We need 30,000 screws a year that clamp the end caps of a small air cylinder to its barrel. Each one must also offer the customer an M6 mounting thread on its own axis.

Measure from the seat under the head. Outward there is a pocket 16.2 mm across and 7.5 mm deep, and nothing may stand out of it. Inward, a 10.5 mm hole runs 6.5 mm through the cap, followed by an M10 x 1 thread in the aluminium barrel. The barrel is 21.5 mm long, and at two corners a second screw comes from the far end on the same axis.

A 4 mm hexagon key must pass right through to reach a part behind. The hardest end-stop blow pulls 1.6 kN on one screw. The screws are tightened from outside, and live in workshop air at -20 to 80 °C.

A spanner has no room round a head in a 16.2 mm pocket, so the drive is a socket. It has twelve points, takes a 10 mm hexagon key every 30 degrees, and has a countersunk mouth. The head is 15.5 mm across and 7.3 mm high, 0.2 mm under the face.

At this volume the head and socket are cold formed in 23MnB4 and the outer thread is rolled. The screw is then drilled, tapped, hardened to class 8.8 and zinc plated.

It is 16.5 mm long under the head, which puts 10 mm in the barrel; two opposed screws stay 1.5 mm apart. The M6 thread runs 19.8 mm from the socket's floor to the tip, and its 5 mm core passes the key, which is 4.6 mm over corners.

The weakest section lies between the two threads: about 32 mm². 1,600 N / 32 mm² = 50 MPa, far below the 640 MPa yield.

The model, in FreeCAD:

```python
"""Flange screw."""

import math
import FreeCAD as App
import Part
from FreeCAD import Vector

EDGE = 0.3
HEAD_D = 15.5
HEAD_H = 7.3
HEAD_EDGE = 0.8
SOCKET_AF = 10.1  # takes a 10 mm hexagon key
SOCKET_DEPTH = 4
SOCKET_MOUTH, SOCKET_CONE, SOCKET_SINK = 13, 10, 0.9
THREAD_SINK = 0.6
SCREW_D, SCREW_PITCH = 10, 1
SCREW_L = 16.5
SCREW_NECK = 4
SCREW_BLANK = SCREW_D - 0.65 * SCREW_PITCH
SCREW_POINT = 0.6
M6 = 6


def rim(part, end):
    """The outer edges of the lowest (0) or highest (-1) face."""
    return sorted(part.Faces, key=lambda f: f.CenterOfMass.z)[end].OuterWire.Edges


def turned(points):
    """A solid of revolution about z, from its (radius, z) outline."""
    outline = [Vector(r, 0, z) for r, z in points]
    face = Part.Face(Part.makePolygon(outline + outline[:1]))
    return face.revolve(Vector(0, 0, 0), Vector(0, 0, 1), 360)


def through_hole(d, length, edge_below, edge_above):
    """A hole from z = 0 to length, with a chamfer at each mouth that has one."""
    r = d / 2
    below = [(r + edge_below, 0), (r, edge_below)] if edge_below else [(r, 0)]
    above = [(r, length - edge_above), (r + edge_above, length)] if edge_above else [(r, length)]
    return turned([(0, 0), *below, *above, (0, length)])


def socket_outline():
    """The twelve-point socket: two hexagons, 30 degrees apart."""
    tip, root = SOCKET_AF / 2 / math.cos(math.radians(30)), SOCKET_AF / 2 / math.cos(math.radians(15))
    return [((root if k % 2 else tip) * math.cos(math.radians(15 * k)), (root if k % 2 else tip) * math.sin(math.radians(15 * k))) for k in range(24)]


head, shank, neck = HEAD_D / 2, SCREW_D / 2, SCREW_BLANK / 2
body = turned([(0, -SCREW_L), (shank - SCREW_POINT, -SCREW_L), (shank, SCREW_POINT - SCREW_L), (shank, -SCREW_NECK), (neck, -SCREW_NECK),
               (neck, -EDGE), (neck + EDGE, 0), (head - EDGE, 0), (head, EDGE), (head, HEAD_H), (0, HEAD_H)])
mounting_thread = through_hole(M6, SCREW_L + HEAD_H - SOCKET_DEPTH, 0, THREAD_SINK)

screw = body.makeFillet(HEAD_EDGE, rim(body, -1))
screw = screw.cut(Part.makeCone(SOCKET_CONE / 2, SOCKET_MOUTH / 2, SOCKET_SINK, Vector(0, 0, HEAD_H - SOCKET_SINK)))
corners = [Vector(x, y, HEAD_H) for x, y in socket_outline()]
socket = Part.Face(Part.makePolygon(corners + corners[:1])).extrude(Vector(0, 0, -SOCKET_DEPTH))
screw = screw.cut(socket)
screw = screw.cut(mounting_thread.translated(Vector(0, 0, -SCREW_L)))

result = screw.removeSplitter()
Part.show(result)
```
